This hub joins a rubber tyre to a servo's disc horn on a 1.3 kg indoor robot. The robot has two driven wheels, and one robot is built a year, so two hubs are needed.

- Horn: flat disc, 20 mm across and 3 mm thick, with four M3 threads on a 14 mm circle. A screw head, 5.6 mm across and 2.4 mm high, stands at its centre and must stay reachable.
- Tyre: 76 mm outside, hollow rubber. Its bore is 20 mm wide: 27.2 mm across over the middle 12 mm, and widening to 32.2 mm at both ends.
- The tyre must stay on without glue and come off by hand.
- Load: up to 9 N on the wheel, and 0.4 N m when the servo stalls.
- The screws available are M3 × 20 with 5.6 mm heads.

With only two to make and a grooved shape to fit the tyre, printing in PETG is the simplest way. The flat horn face lies on the bed, so it comes out true.

The seat is 28 mm across between two 33 mm rims. That stretches the rubber by 0.8 mm, about 3 % at the seat, and the rims keep it from walking off. Each rim slopes 2.5 mm over 3 mm of height, so the upper one prints without support.

The outer face is sunk by 3 mm, which leaves 17 mm under the screw heads. An M3 × 20 screw then fills the horn's 3 mm of thread exactly. At stall each of the four screws carries 0.4 / (4 × 0.007) = 14 N.

A 6.2 mm hole through the middle clears the horn's centre screw and passes a driver to it. Four low spokes in the recess stand at 45° to the screws, and four short ones begin outside the screw heads.

The part in FreeCAD (millimetres):

```python
"""Wheel hub. The tyre sits between two flared rims; the flat inner face lies on the servo's horn."""

import FreeCAD as App
import Part
from FreeCAD import Vector

HEAD_HOLE = 6.2  # passes the head of an M3 screw
PRINTED_M3_HOLE = 3.4
HORN_R = 7
HORN_HOLES = [(HORN_R, 0), (0, HORN_R), (-HORN_R, 0), (0, -HORN_R)]
HUB_D, HUB_SEAT_D, HUB_W, HUB_DISH = 33, 28, 20, 3

seat, rim, face = HUB_SEAT_D / 2, HUB_D / 2, HUB_W - HUB_DISH
profile = [(0, 0), (rim, 0), (rim, 1), (seat, 4), (seat, HUB_W - 4), (rim, HUB_W - 1), (rim, HUB_W),
           (seat, HUB_W), (seat, face), (0, face), (0, 0)]
wire = Part.makePolygon([Vector(x, 0, z) for x, z in profile])
hub = Part.Face(wire).revolve(Vector(0, 0, 0), Vector(0, 0, 1), 360)

spoke = Part.makeBox(seat - 3, 2.4, HUB_DISH - 1, Vector(3.5, -1.2, face))  # spokes
stub = Part.makeBox(3.5, 2.4, HUB_DISH - 1, Vector(seat - 3, -1.2, face))
ribs = []
for angle in (0, 90, 180, 270):
    ribs.append(spoke.rotated(Vector(0, 0, 0), Vector(0, 0, 1), angle + 45))
    ribs.append(stub.rotated(Vector(0, 0, 0), Vector(0, 0, 1), angle))
hub = hub.multiFuse(ribs).removeSplitter()

holes = [Part.makeCylinder(PRINTED_M3_HOLE / 2, HUB_W, Vector(x, y, 0)) for x, y in HORN_HOLES]
holes.append(Part.makeCylinder(HEAD_HOLE / 2, HUB_W))
hub = hub.cut(holes)

result = hub
Part.show(result)
```
